- Keeps fingers off a row of four live 400 V screw terminals. A 12 mm finger must reach nothing live, and a screwdriver must still reach each screw from above.
- Datum: the line of screw axes and the top of the contact strips.
- Screws at ±5 and ±15 mm, heads 5.6 mm across. Wires of 1 to 2.5 mm² come in from the front and lie on the strip, 2.25 mm to either side of each axis.
- Lanes are 7.6 mm wide. The deck under the strips ends 4.3 mm in front of the axes. The housing's wall, 15.5 mm high, closes the row 4.3 mm behind them.
- Barriers at 0 and ±10 mm are 10 mm high. Each has a notch in its top, from 4.3 to 2 mm behind the axes.
- The end walls, at ±18.8 mm, have grooves 0.6 mm deep, 6 to 7.4 mm up, open to the front.
- Another unit begins 13.2 mm up. It covers the screws, so it is fitted after they are tightened, and comes off when they must be reached again.
- It is pushed on from the front without tools.
- Flame-retardant; 200,000 a year.

The guard closes the row from above and in front, and leaves only openings that a 12 mm finger can't enter. It is one moulding in flame-retardant PA6 without glass, so it can flex as it snaps on.

A 1 mm plate lies over the barriers. Its four driver holes are 5.2 mm wide: enough for a screwdriver, but a 5.6 mm screw head can't come out. A test probe reaches the screws through the same holes, once the unit above is off. The plate has no separate probe holes over the barriers: a barrier is 2.4 mm thick and leaves only 0.5 mm on either side under a 3.4 mm hole, so a probe there meets plastic and a live terminal could be taken for dead.

A finger 1.4 mm thick hangs down in front of each lane, to 5.3 mm below the strip's top, so the strip's edge is covered too. Each finger has two wire openings of 3.1 × 4 mm, one on either side of the screw. The insulation of a 2.5 mm² wire is about 3.4 mm across and stays outside, so that wire must be stripped to 9 mm and pushed in until its insulation meets the finger; stripped longer, it can leave live copper bare in front.

The plate's top is at 11.1 mm, which leaves 2.1 mm under the unit above.

Tabs at both ends run in the end walls' grooves and hold the front down. Three barbs, 0.5 mm deep, ride over the barriers on their ramps and drop into the notches. No screw is needed.

The model, in CadQuery:

```python
"""Main guard."""

import cadquery as cq

DRAFT, WALL = 0.5, 2
PLAY = 0.25
MOUTH_PLAY = 0.35
SEAT = 0.05
LANES = (-15, -5, 5, 15)
BARRIERS = (-10, 0, 10)
REACH = 4.3
LANE_W = 7.7
FIN_H = 10.2
GUARD_W, GUARD_T, FINGER_T, FINGER_H, DRIVER_HOLE = 37.4, 1, 1.4, 5.3, 5.2
WIRE_X, MOUTH_W, MOUTH_H, TAB, TAB_H = 2.25, 3.1, (-0.8, 3.2), 0.65, (6, 7.4)
BARB, BARB_L = 0.5, 2
GUARD_H = FIN_H - 2 * SEAT


def pair(x):
    return -x, x


lane_w = LANE_W

back, outer = SEAT - REACH, REACH + FINGER_T

guard = (
    cq.Workplane("XY", origin=(0, -(back + outer) / 2, GUARD_H))
    .rect(GUARD_W, outer - back)
    .extrude(GUARD_T, taper=DRAFT)
    .edges(">Z").edges("<Y").fillet(GUARD_T / 2)
)
guard = (
    guard.copyWorkplane(cq.Workplane("XY", origin=(0, 0, GUARD_H + GUARD_T)))
    .pushPoints([(x, 0) for x in LANES])
    .cskHole(DRIVER_HOLE, DRIVER_HOLE + 2 * PLAY, 90)
)

fingers = (
    cq.Workplane("YX", origin=(0, -(REACH + outer) / 2, GUARD_H))
    .pushPoints([(0, x) for x in LANES])
    .rect(FINGER_T, lane_w - MOUTH_PLAY)
    .extrude(GUARD_H + FINGER_H, taper=DRAFT)
)
mouths = (
    cq.Workplane("XZ", origin=(0, 0, sum(MOUTH_H) / 2))
    .pushPoints([(x + w, 0) for x in LANES for w in pair(WIRE_X)])
    .rect(MOUTH_W, MOUTH_H[1] - MOUTH_H[0])
    .extrude(outer)
)
guard = guard.union(fingers).cut(mouths)

# tabs that run in the end walls' grooves, and barbs that drop into the barriers' notches
tab_bottom, tab_top = TAB_H[0] + 3 * SEAT, TAB_H[1] - SEAT
tabs = (
    cq.Workplane("XZ", origin=(0, -(REACH + PLAY), (tab_bottom + tab_top) / 2))
    .pushPoints([(x, 0) for x in pair(GUARD_W / 2)])
    .rect(2 * TAB, tab_top - tab_bottom)
    .extrude(outer - SEAT - (REACH + PLAY), taper=DRAFT)
)
guard = guard.union(tabs)

for x in BARRIERS:
    barb = (
        cq.Workplane("YZ", origin=(x, 0, 0))
        .polyline([
            (-back, GUARD_H),
            (-(back + BARB_L - BARB), GUARD_H - BARB),
            (-(back + BARB_L), GUARD_H - BARB),
            (-(back + BARB_L), GUARD_H + PLAY),
        ])
        .close()
        .extrude(WALL / 2, both=True)
    )
    guard = guard.union(barb)

result = guard
```
